On the left of a kart's nose, a bumper's side tube needs holding up from the frame rail below it. Take the point on the rail's axis where the support stands as datum: the side tube's axis passes 123 mm above it, 52 mm ahead and 25 mm inboard. Both tubes are 25 mm in diameter. The rail slopes up toward the front at 17°; the side tube rises 6° toward the rear and spreads outward at 7°. Someone climbing in may put 890 N straight down on the side tube at this spot. Mud and rain reach it, and 2,000 are needed a year, with as many mirrored for the right.

A straight tube is the shortest way between the two axes, 135 mm, and needs no bending. I choose 20 x 1.5 mm S355. It is narrower than the 25 mm tubes that it joins, so there is room for a weld all round without running over their edges.

The support leans, so the load also bends it. If it had to carry everything alone, the lever would be the 57 mm between its ends in plan: 890 × 57 = 51 N m, over 375 mm³, is 136 MPa. Direct pressure adds about 9. That is well below the yield of 355, even without help from the rest of the bumper.

Each end is notched to 25 mm along the direction of the tube that it meets. The two directions differ, so the notches do too. The post is sawn, notched, welded and powder coated with the frame.

CAD program (FreeCAD, mm):

```python
"""Left post."""

import math

import FreeCAD as App
import Part
from FreeCAD import Vector

TYRE_R = 165
TUBE = 25
POST_D = 20
FRAME_Z = 128
RAIL_X = 240
RAIL_KINK_Y = 100
RAIL_POST_Y = 190
NOSE = Vector(100, -168, 251)
BUMPER_CORNER = 195
BUMPER_END_Z = 287
KING_X = 289
LEAN = 8
WALL = 1.5
NOTCH_LENGTH = 60


def way(a, b):
    return (b - a).normalize()


def between(a, b, share):
    return a + (b - a) * share


KING = Vector(KING_X, 0, TYRE_R)
BEAM_WAY = Vector(math.cos(math.radians(LEAN)), 0, math.sin(math.radians(LEAN)))


def on_beam(x):
    return KING - BEAM_WAY * ((KING_X - x) / BEAM_WAY.x)


def on_rail(y):
    return Vector(RAIL_X, y, FRAME_Z)


RAIL = [on_beam(RAIL_X), on_rail(RAIL_KINK_Y)]
SIDE_RAIL = [Vector(BUMPER_CORNER, NOSE.y, NOSE.z), Vector(RAIL_X, RAIL_POST_Y, BUMPER_END_Z)]
POST_ENDS = [between(*RAIL, 0.45), between(*SIDE_RAIL, 0.45)]

# The post's own origin is the datum on the rail's axis, with Z along the post toward the side tube.
z = way(*POST_ENDS)
x = way(*RAIL)
to_post = App.Placement(POST_ENDS[0], App.Rotation(x, z.cross(x), z, "ZXY")).inverse()


def notch(point, direction, d=TUBE, length=NOTCH_LENGTH):
    start = to_post.multVec(point)
    along = to_post.Rotation.multVec(direction)
    return Part.makeCylinder(d / 2, length, start - along * (length / 2), along)


post_length = (POST_ENDS[1] - POST_ENDS[0]).Length
result = (
    Part.makeCylinder(POST_D / 2, post_length)
    .cut(Part.makeCylinder(POST_D / 2 - WALL, post_length))
    .cut(notch(POST_ENDS[0], way(*RAIL)))
    .cut(notch(POST_ENDS[1], way(*SIDE_RAIL)))
)
Part.show(result)
```
